Inside each track loop two sprung arms, front and rear, each press two rollers on the lower run. You are designing the rear one. Datum: its pivot, x forward, z up.

It swings on a 9.95 mm post through a flanged plain bush, 12 mm outside and 10 long. The rollers' axle, 10.03 mm, is at (-100, -43) in the lowest position. From there the arm may lift 8 degrees; a second 9.95 mm post at (-14, 20) has to stop it at both ends.

A coil spring lies along x at z = 45 and pushes the arm rearward with 140 to 700 N. Its seat is a 23 mm disc, 2 thick, on a 5.03 mm stud 6 long, and the disc's back is at x = -18.

Worst case, the loaded robot's 467 N rests on this arm's rollers. A cover lies 61 mm above the pivot; the rollers leave 42 mm between them. Grit and water. 600 a year.

Spring above, rollers below and behind: the arm is a bell crank. At rest, 140 N at 45 mm height gives 140 × 45 / 100 = 63 N on the rollers.

It is milled from 12 mm 6061-T6 plate in one outline. Lifted by 8 degrees, it has its rollers 105 mm behind the pivot, so the worst moment there is 467 N × 105 mm = 49 N m. Across the 12 mm bush hole in a 20 mm deep section that is about 78 MPa, well under yield.

The stop needs no extra piece. The second post runs in an arc slot, 10.4 mm wide at 24 mm radius, whose ends allow the 8 degrees. The metal round the slot also stiffens the upper leg.

The bush, the 10 mm roller axle and the spring seat's stud are pressed in. The stud's hole enters from the edge, 9 mm deep, so it is reamed in a jig. The upper leg ends 54 mm above the pivot, under the cover.

The part in CadQuery (millimetres):

```python
"""Rear bogie arm. The origin is the pivot, on one face of the plate: x points forward, y up (the brief's z), and z through the thickness.
BOGIES and roller_centre measure from the front sprocket's axis instead."""

import math
import cadquery as cq

TOOTH_PITCH = 10
TOOTH_H = 2.5
BELT_LAND = 1
SPROCKET_TEETH = 60
SPROCKET_R = SPROCKET_TEETH * TOOTH_PITCH / math.tau
ON_TEETH = BELT_LAND + TOOTH_H  # a smooth wheel runs this far inside the cords
IDLER_D = 150
IDLER_R = IDLER_D / 2 + ON_TEETH
TRACK_TEETH = 142


def centres(teeth, big, small):
    """The distance between two wheels on which a belt of so many teeth is taut."""
    span = teeth * TOOTH_PITCH / 2
    for _ in range(30):
        lean = math.asin((big - small) / span)
        span = (teeth * TOOTH_PITCH - math.pi * (big + small) - 2 * lean * (big - small)) / (2 * math.cos(lean))
    return span


WHEELBASE = centres(TRACK_TEETH, SPROCKET_R, IDLER_R)
IDLER_Z = -15
TRACK_TURN = 180 + math.degrees(math.asin(-IDLER_Z / WHEELBASE))
BOGIE_T = 12
STOP_R = 24
STOP_ANGLE = 55
SEAT_AT = (18, 45)
BOGIES = {"rear": ((-192, -33), -292, -1, 8), "front": ((-166, -33), -134, 1, 12)}  # pivot, roller's x, way, swing
ROLLER_D = 30
POST_JOURNAL = (9.95, BOGIE_T + 1.2)


def polar(radius, degrees):
    return radius * math.cos(math.radians(degrees)), radius * math.sin(math.radians(degrees))


def wrap(a, b):
    """The plate inside a band round two circles (x, y, radius)."""
    (xa, ya, ra), (xb, yb, rb) = a, b
    along = math.degrees(math.atan2(yb - ya, xb - xa))
    lean = math.degrees(math.acos((ra - rb) / math.hypot(xb - xa, yb - ya)))

    def spot(circle, angle):
        dx, dy = polar(circle[2], angle)
        return circle[0] + dx, circle[1] + dy

    return (
        cq.Workplane("XY")
        .moveTo(*spot(a, along + lean))
        .threePointArc(spot(a, along + 180), spot(a, along - lean))
        .lineTo(*spot(b, along - lean))
        .threePointArc(spot(b, along), spot(b, along + lean))
        .close()
        .extrude(BOGIE_T)
    )


def roller_centre(x):
    """Where a roller at x rests on the teeth of the track's lower run."""
    angle = TRACK_TURN + 90 - math.degrees(math.asin((SPROCKET_R - IDLER_R) / WHEELBASE))
    across, up = polar(1, angle)
    return x, (SPROCKET_R - ON_TEETH - ROLLER_D / 2 - x * across) / up


bogie = "rear"

(px, pz), roller_x, way, swing = BOGIES[bogie]
end, (seat_x, seat_z) = roller_centre(roller_x), SEAT_AT
roller, journal, slot = (end[0] - px, end[1] - pz), POST_JOURNAL[0], 10.4
slack = math.degrees((slot - journal) / 2 / STOP_R)
angles = [STOP_ANGLE - slack, STOP_ANGLE - swing / 2, STOP_ANGLE - swing + slack]


def stop(radius, angle):
    """A point about the pivot, on the side where the stop is."""
    x, z = polar(radius, angle)
    return way * x, z


stop_mid = stop(STOP_R, angles[1])

# the post that carries the seat
post = (
    cq.Workplane("XY")
    .polyline([
        (way * seat_x, stop_mid[1]),
        (way * (seat_x + 9), stop_mid[1]),
        (way * (seat_x + 9), seat_z + 9),
        (way * seat_x, seat_z + 9),
    ])
    .close()
    .extrude(BOGIE_T)
    .edges("|Z and >Y and <X").fillet(3)
    .edges("|Z and >Y and >X").fillet(1)
)

arm = wrap((0, 0, 10), (*roller, 8.5)).union(wrap((0, 0, 9), (*stop_mid, 12))).union(post)

# the corners where the arm, the stop and the post meet
corners = [(-27, 20.2), (-18, 30.3), (5.35, 8.45), (-16.7, 3.5)]
kinks = [
    arm.edges("|Z").edges(cq.selectors.NearestToPointSelector((x, y, BOGIE_T / 2))).val()
    for x, y in corners
]
arm = arm.newObject(kinks).fillet(3.5)

# the stop's curved slot
inner, outer = STOP_R - slot / 2, STOP_R + slot / 2
tip_r, tip_turn = math.hypot(STOP_R, slot / 2), math.degrees(math.atan2(slot / 2, STOP_R))
stop_slot = (
    cq.Workplane("XY")
    .moveTo(*stop(outer, angles[0]))
    .threePointArc(stop(outer, angles[1]), stop(outer, angles[2]))
    .threePointArc(stop(tip_r, angles[2] - tip_turn), stop(inner, angles[2]))
    .threePointArc(stop(inner, angles[1]), stop(inner, angles[0]))
    .threePointArc(stop(tip_r, angles[0] + tip_turn), stop(outer, angles[0]))
    .close()
    .extrude(BOGIE_T)
)
arm = arm.cut(stop_slot)

# pivot, roller and seat holes
arm = (
    arm.faces(">Z").workplane(origin=(0, 0, 0))
    .pushPoints([(0, 0)]).hole(12)
    .pushPoints([roller]).hole(10)
)
seat_hole = cq.Workplane("YZ", origin=(way * seat_x, seat_z, BOGIE_T / 2)).circle(5 / 2).extrude(way * 9)

result = arm.cut(seat_hole)
```
